Body of the robot half of an air-locked tool changer; 1,000 a year, 7 bar, 5 to 60 °C. Keep it light, within Ø240. Datum: coupling face, z = 0, outward positive. R = radius.

- Steel flange Ø145.94 × 15, flush; M5 at R62.5, 15/105/195/285°.
- Piston: Ø105, 20 thick, stroke 23, front stop z −21; stem Ø29.9; cam underside z −8, −11 beyond Ø72.
- Rear cover: plug Ø106.4 to z −64, rim Ø141.94 × 4; M4 at R62.5, every 60° from 45°.
- Robot face z −73: M10 at R62.5, every 30° except 0/180°; Ø10 dowel at 180°.
- Bushes Ø22.05 × 28, R92, 49/224°; M6 beneath.
- Seals 5 deep, R85.5: Ø20 at 14/136/172/188/356° (G3/8); Ø22.5 at 31/154/206/334° (G1/2). Hoses sideways.
- Two G1/8 feeds.
- Modules: M4, y ±87.5, x ±6/20/46, z −7/−16/−25.
- Switches: Ø4 at 316°, z −28.5/−62.8; 9-wide face switch at 315°.

The body has to be a cylinder, a manifold and a robot mount in one light piece. I turn it from 6061-T6 bar, mill it, drill the rim on an indexer and anodise it. Bar has no casting pores to join neighbouring lines.

The M10 circle divides the space. The Ø105 bore lies inside it, with about 4 mm of wall; the air passages lie outside. Both feeds enter at 5°, in the gap where no M10 stands. Bore, stem hole and cover seat are cut in one chucking, so the piston runs true.

Behind z −61.1 the bore widens to Ø106.5, so the piston's O-ring passes the rear cross holes without being cut. A hub rising to z −9 guides the stem close to the cam. Ø25 pockets behind the pins save mass and leave 5 mm below the M6 holes.

The large seals' grooves come within 0.85 mm of the flange recess, and the chamfers at the face within 0.45; the steel flange supports that wall.

CAD program (build123d, mm):

```python
"""Master body."""

from math import cos, radians, sin, sqrt, tan
from build123d import *

BODY_R, FLAT_Y, EDGE = 107.5, 87.5, 0.5
MASTER_T = 73
RING_R = 73  # recess for the steel flange
NOTCH_ANGLES, NOTCH_R, NOTCH_W, NOTCH_DEPTH = (0, 145, 215), 107, 3.2, 4  # teaching marks
MODULE_X, MODULE_Z, MODULE_THREAD = (-46, -20, -6, 6, 20, 46), (-7, -16, -25), 6.5  # M4 in the flats
BOLT_R, BOLT_ANGLES = 62.5, [a for a in range(0, 360, 30) if a % 180]
BOLT_HOLE = 11
DOWEL_D = 10
DOWEL_DEPTH = 12
DOWEL_ANGLE = 180
PORT_R = 85.5
PORT_ANGLES = {"G3/8": (14, 136, 172, 188, 356), "G1/2": (31, 154, 206, 334)}
PORT_BORE = {"G3/8": 10.2, "G1/2": 12.5}
SEAL_D = {"G3/8": 20, "G1/2": 22.5}
SEAL_SEAT = 5
SEAL_GROOVE, SEAL_GROOVE_W, SEAL_LEAD = 0.4, 3, 0.3  # the seal catches in a groove at the floor of its seat
MASTER_PORT_Z = -43
PORT_SPOT_R = 106.3
PIPE = {  # ISO 228 ports: major, pitch, core, thread depth, drill depth, flat seat
    "G1/8": (9.73, 0.907, 8.8, 8.5, 11, 15),
    "G3/8": (16.66, 1.337, 15, 12.5, 18, 23),
    "G1/2": (20.96, 1.814, 19, 14.5, 18, 28)}
METRIC = {3: (0.5, 2.5), 4: (0.7, 3.3), 5: (0.8, 4.2), 6: (1, 5), 10: (1.5, 8.5), 12: (1.75, 10.2)}  # pitch, core
FLANGE_T = 15  # the steel flange is ground flush with this body's face, so that the lock clamps steel on steel
FLANGE_SCREW_ANGLES = (15, 105, 195, 285)
FLANGE_THREAD = 13
BORE_R, STEM_R, STROKE, WALL_T, PISTON_T = 52.5, 15, 23, 6, 20
HUB_R, HUB_Z = 22, -9  # the wall's hub guides the stem close behind the cam
GUIDE_T = 1.55
GUIDE_W = 4
LAND_PLAY = 0.25
PAD_H = 0.5
STEM_GROOVE = (17, 3.3)
STEM_GUIDE = (STEM_R + GUIDE_T, GUIDE_W + 0.1)
FRONT_LAND = 6
HUB_LAND = 1.5
MOUTH_R, MOUTH_L, BORE_LEAD_L = 53.25, 2.9, 1.4  # the wider mouth takes the piston's O-ring past the cross holes
MOUTH_LEAD_W, MOUTH_LEAD_L = 0.5, 0.9  # leads the cover's O-ring in
COVER_R = 71
COVER_FLANGE_T = 4
COVER_SCREW_ANGLES = range(45, 360, 60)
COVER_THREAD = 9.5
WALL_Z = -FLANGE_T - WALL_T
COVER_Z, COVER_SEAT_Z = WALL_Z - STROKE - PISTON_T, COVER_FLANGE_T - MASTER_T
PISTON_FACE_Z = WALL_Z - STROKE - PAD_H
STEM_GUIDE_Z, STEM_RING_Z = HUB_Z - HUB_LAND - STEM_GUIDE[1] / 2, WALL_Z + HUB_LAND + STEM_GROOVE[1] / 2
FEED_ANGLE, FEED_D, FEED_Z = 5, 4, (WALL_Z - 1.2, COVER_Z + 1.2)  # unlock and lock ports, clear of the O-rings
SENSOR_ANGLE, READY_R, READY_W, READY_DEPTH, READY_FLARE_X = 315, 79, 9, 5, 61
READY_RELIEF, READY_SCREW_R, READY_THREAD = 2.5, 98, 6
BAY_ANGLE, BAY_R, BAY_W, BAY_Z, BAY_CORNER, SENSOR_D = 316, 76, 28, -20, 8, 4
SENSOR_Z = (PISTON_FACE_Z - FRONT_LAND + STROKE - 1, FEED_Z[1])  # lock and unlock
CAP_PITCH = 8.5
CAP_THREAD = 7
CAP_RING_SEAT = (8, 1.15)
CAP_SCREW_Z = (SENSOR_Z[0] - CAP_PITCH, SENSOR_Z[1] + CAP_PITCH)
DIMPLE_R, DIMPLE_ANGLE, DIMPLE_D = 75.5, 347, 3
PIN_R, PIN_ANGLES = 92, (49, 224)
BUSH_D = 22
PIN_BUSH_L = 28
PIN_THREAD = 12
LIGHTENING_D, LIGHTENING_DEPTH = 25, 25  # in the master's back, behind the pins
DOWN = (Align.CENTER, Align.CENTER, Align.MAX)


def polar(r, angle):
    return r * cos(radians(angle)), r * sin(radians(angle))


def front(r, angles, z=0):
    return [Pos(*polar(r, a), z) for a in angles]


def back(r, angles, z):
    return [Pos(*polar(r, a), z) * Rot(180, 0, 0) for a in angles]


def rim(r, angles, z):
    """Places whose z points radially outward, and whose x points to the back."""
    return [Rot(0, 0, a) * Pos(r, 0, z) * Rot(0, 90, 0) for a in angles]


def groove(land_r, size, z):
    """Corners of a ring's groove, from its upper side down."""
    root_r, width = size
    return [(land_r, z + width / 2), (root_r, z + width / 2), (root_r, z - width / 2), (land_r, z - width / 2)]


def turned(profile, rounds=(), mode=Mode.ADD):
    """Revolves (r, z) corners about z; rounds are (corner, radius)."""
    with BuildSketch(Plane.XZ, mode=Mode.PRIVATE) as section:
        Polygon(*profile, align=None)
        for corner, radius in rounds:
            fillet(section.vertices().sort_by_distance(corner)[0], radius)
    revolve(section.sketch, Axis.Z, mode=mode)


def bored(places, d, depth):
    with Locations(*places):
        Cylinder(d / 2, depth, align=DOWN, mode=Mode.SUBTRACT)


def drilled(places, d, depth):
    """With the point of a 140 degree drill."""
    bored(places, d, depth)
    with Locations(*[at * Pos(0, 0, -depth) for at in places]):
        Cone(0, d / 2, d / 2 * tan(radians(20)), align=DOWN, mode=Mode.SUBTRACT)


def sunk(places, d):
    """A 90 degree countersink."""
    with Locations(*places):
        Cone(0, d / 2, d / 2, align=DOWN, mode=Mode.SUBTRACT)


def tapped(places, size, depth):
    pitch, core = METRIC[size]
    bored(places, size, depth)
    bored(places, core, depth + 3 * pitch)


def dowel_hole(angles, z):
    bored(back(BOLT_R, angles, z), DOWEL_D, DOWEL_DEPTH)
    bored(back(BOLT_R, angles, z), DOWEL_D - 0.2, DOWEL_DEPTH + 1)


def pipe_port(angles, z, size):
    major, pitch, core, thread, drill, seat = PIPE[size]
    bored(rim(BODY_R, angles, z), seat, BODY_R - PORT_SPOT_R)
    bored(rim(PORT_SPOT_R, angles, z), major, thread)
    drilled(rim(PORT_SPOT_R, angles, z), core, drill)


def plate(thickness, notch_angles):
    """The blank: outline, teaching notches and module holes."""
    with BuildPart(mode=Mode.PRIVATE) as blank:
        with BuildSketch():
            Circle(BODY_R)
            Rectangle(2 * BODY_R, 2 * FLAT_Y, mode=Mode.INTERSECT)
        extrude(amount=-thickness)
        chamfer(blank.edges().filter_by(Plane.XY), EDGE)
        with BuildSketch():
            with Locations(*[Rot(0, 0, a) * Pos(NOTCH_R + NOTCH_W / 2, 0) for a in notch_angles]):
                SlotCenterToCenter(NOTCH_W, NOTCH_W)
        extrude(amount=-NOTCH_DEPTH, mode=Mode.SUBTRACT)
        tapped([Pos(x, s * FLAT_Y, z) * Rot(-s * 90, 0, 0) for s in (1, -1) for x in MODULE_X for z in MODULE_Z], 4, MODULE_THREAD)
    add(blank.part)


def sensor_place(outward, sideways):
    return tuple(Vector(outward, sideways).rotate(Axis.Z, SENSOR_ANGLE))[:2]


def ready_pocket():
    """Corners of the ready-to-lock sensor's pocket; the first two are the inner ones."""
    half = READY_W / 2
    knee = READY_FLARE_X * sqrt(2) + half
    corners = [(READY_R, half), (READY_R, -half), (knee, -half), (BODY_R + half, knee - BODY_R - 2 * half), (BODY_R + half, half)]
    return [sensor_place(u, v) for u, v in corners]


HUB_BORE_R = STEM_R + LAND_PLAY
MASTER_RECESS = [(RING_R + EDGE, 0), (RING_R, -EDGE), (RING_R, -FLANGE_T), (HUB_R, -FLANGE_T), (HUB_R, HUB_Z), (HUB_BORE_R + EDGE, HUB_Z), (HUB_BORE_R, HUB_Z - EDGE)]
MASTER_BORE = [(HUB_BORE_R, WALL_Z + EDGE), (HUB_BORE_R + EDGE, WALL_Z), (BORE_R, WALL_Z), (BORE_R, COVER_Z + MOUTH_L + BORE_LEAD_L), (MOUTH_R, COVER_Z + MOUTH_L),
               (MOUTH_R, COVER_SEAT_Z + MOUTH_LEAD_L), (MOUTH_R + MOUTH_LEAD_W, COVER_SEAT_Z), (COVER_R, COVER_SEAT_Z), (COVER_R, EDGE - MASTER_T), (COVER_R + EDGE, -MASTER_T)]

with BuildPart() as body:
    plate(MASTER_T, NOTCH_ANGLES)
    turned([(0, 0), *MASTER_RECESS, *groove(HUB_BORE_R, STEM_GUIDE, STEM_GUIDE_Z), *groove(HUB_BORE_R, STEM_GROOVE, STEM_RING_Z),
            *MASTER_BORE, (0, -MASTER_T)], mode=Mode.SUBTRACT)
    bored(front(BOLT_R, BOLT_ANGLES), BOLT_HOLE, MASTER_T)
    dowel_hole([DOWEL_ANGLE], COVER_SEAT_Z)
    tapped(front(BOLT_R, FLANGE_SCREW_ANGLES, -FLANGE_T), 5, FLANGE_THREAD)
    tapped(back(BOLT_R, COVER_SCREW_ANGLES, COVER_SEAT_Z), 4, COVER_THREAD)
    bored(front(PIN_R, PIN_ANGLES), BUSH_D, PIN_BUSH_L)
    tapped(front(PIN_R, PIN_ANGLES, -PIN_BUSH_L), 6, PIN_THREAD)
    bored(back(PIN_R, PIN_ANGLES, -MASTER_T), LIGHTENING_D, LIGHTENING_DEPTH)
    for size, angles in PORT_ANGLES.items():
        bored(front(PORT_R, angles), SEAL_D[size], SEAL_SEAT)
        bored(front(PORT_R, angles, SEAL_GROOVE_W - SEAL_SEAT), SEAL_D[size] + 2 * SEAL_GROOVE, SEAL_GROOVE_W)
        with Locations(*front(PORT_R, angles)):
            Cone(SEAL_D[size] / 2, SEAL_D[size] / 2 + SEAL_LEAD, SEAL_LEAD, align=DOWN, mode=Mode.SUBTRACT)
        drilled(front(PORT_R, angles), PORT_BORE[size], PORT_BORE[size] / 2 - MASTER_PORT_Z)
        pipe_port(angles, MASTER_PORT_Z, size)
    for z in FEED_Z:
        pipe_port([FEED_ANGLE], z, "G1/8")
        drilled(rim(BODY_R, [FEED_ANGLE], z), FEED_D, BODY_R - BORE_R + 1)
    # Bay for the lock and unlock sensors
    with BuildSketch(Plane.XY.offset(BAY_Z)):
        with Locations(Rot(0, 0, BAY_ANGLE) * Pos(BODY_R, 0)):
            RectangleRounded(2 * (BODY_R - BAY_R), BAY_W, BAY_CORNER)
    extrude(amount=-MASTER_T, mode=Mode.SUBTRACT)
    for z, screw_z in zip(SENSOR_Z, CAP_SCREW_Z):
        drilled(rim(BAY_R, [BAY_ANGLE], z), SENSOR_D, BAY_R - BORE_R + 1)
        bored(rim(BAY_R, [BAY_ANGLE], z), *CAP_RING_SEAT)
        tapped(rim(BAY_R, [BAY_ANGLE], screw_z), 3, CAP_THREAD)
    # Pocket for the ready-to-lock sensor
    with BuildSketch():
        Polygon(*ready_pocket(), align=None)
        with Locations(*ready_pocket()[:2]):
            Circle(READY_RELIEF / 2)
    extrude(amount=-READY_DEPTH, mode=Mode.SUBTRACT)
    tapped(front(READY_SCREW_R, [SENSOR_ANGLE], -READY_DEPTH), 3, READY_THREAD)
    sunk(front(DIMPLE_R, [DIMPLE_ANGLE]), DIMPLE_D)

result = body.part
```
